This part is the upright post in which a lamp's arm turns. Take its mouth as datum and measure downwards.

- The arm ends in a steel spigot, 17.8 mm in diameter, that reaches 63 mm down and must rest on something there.
- A slit brass ring round the spigot closes on it when pushed down. Its outside is a cone at 12 degrees to the axis, 22.9 mm across at its top, 2 mm above the mouth, and 7.5 mm long.
- A hand-turned collar with an M25 x 1 inside thread pushes the ring. It reaches 10 mm below the mouth.
- The post is welded to a flat steel clamp back, 32 mm wide, which runs from 35 to 86 mm. It needs 40 mm of contact.

The arm weighs about 2 kg and tips the post with up to 17.5 N m. Painted after welding; 3,000 a year.

Welding comes first, so I choose mild steel S235 rather than a free-cutting grade, and turn the post from 25 mm bar.

The bore is 18 mm, which gives the spigot 0.2 mm of play, and stops at 63 mm so that the spigot stands on a solid floor. An 8 mm hole through the floor lets liquid drain out. The post is 76 mm long, which puts 41 mm of it against the clamp's back.

At the mouth the bore opens to 22 mm in a 12 degree cone that matches the ring. Pushing the ring down closes it on the spigot and takes up the play. Outside, an M25 x 1 thread runs 11 mm from the mouth, a little further than the collar reaches. Bore, cone and thread are masked for painting, as enamel would use up the spigot's play and jam the collar.

The fine thread matters here: its root is at 23.8 mm and its lead chamfer starts at 23.6 mm, so only 0.8 mm of wall is left round the cone at the mouth, the thinnest place in the part.

CAD program (CadQuery, mm):

```python
"""Socket. z runs down the post; its mouth is at z = 15, so take 15 off for depths below the mouth."""

from math import radians, tan
import cadquery as cq

BREAK = 0.5
GRIP_CONE = 12
SPIGOT_L = 78
POST_D, POST_END = 25, 91
POST_AT = 15
POST_BORE = 18
POST_MOUTH_D = 22
DRAIN_D = 8


def tangent(angle):
    return tan(radians(angle))


POST_CONE_END = POST_AT + (POST_MOUTH_D - POST_BORE) / 2 / tangent(GRIP_CONE)
profile = [(POST_MOUTH_D, POST_AT), (POST_D - 1.4, POST_AT), (POST_D, POST_AT + 0.7), (POST_D, POST_END - BREAK), (POST_D - 2 * BREAK, POST_END),
           (DRAIN_D, POST_END), (DRAIN_D, SPIGOT_L), (POST_BORE, SPIGOT_L), (POST_BORE, POST_CONE_END)]

result = (
    cq.Workplane("XZ")
    .polyline([(d / 2, z) for d, z in profile])
    .close()
    .revolve(360, (0, 0), (0, 1))
)
```
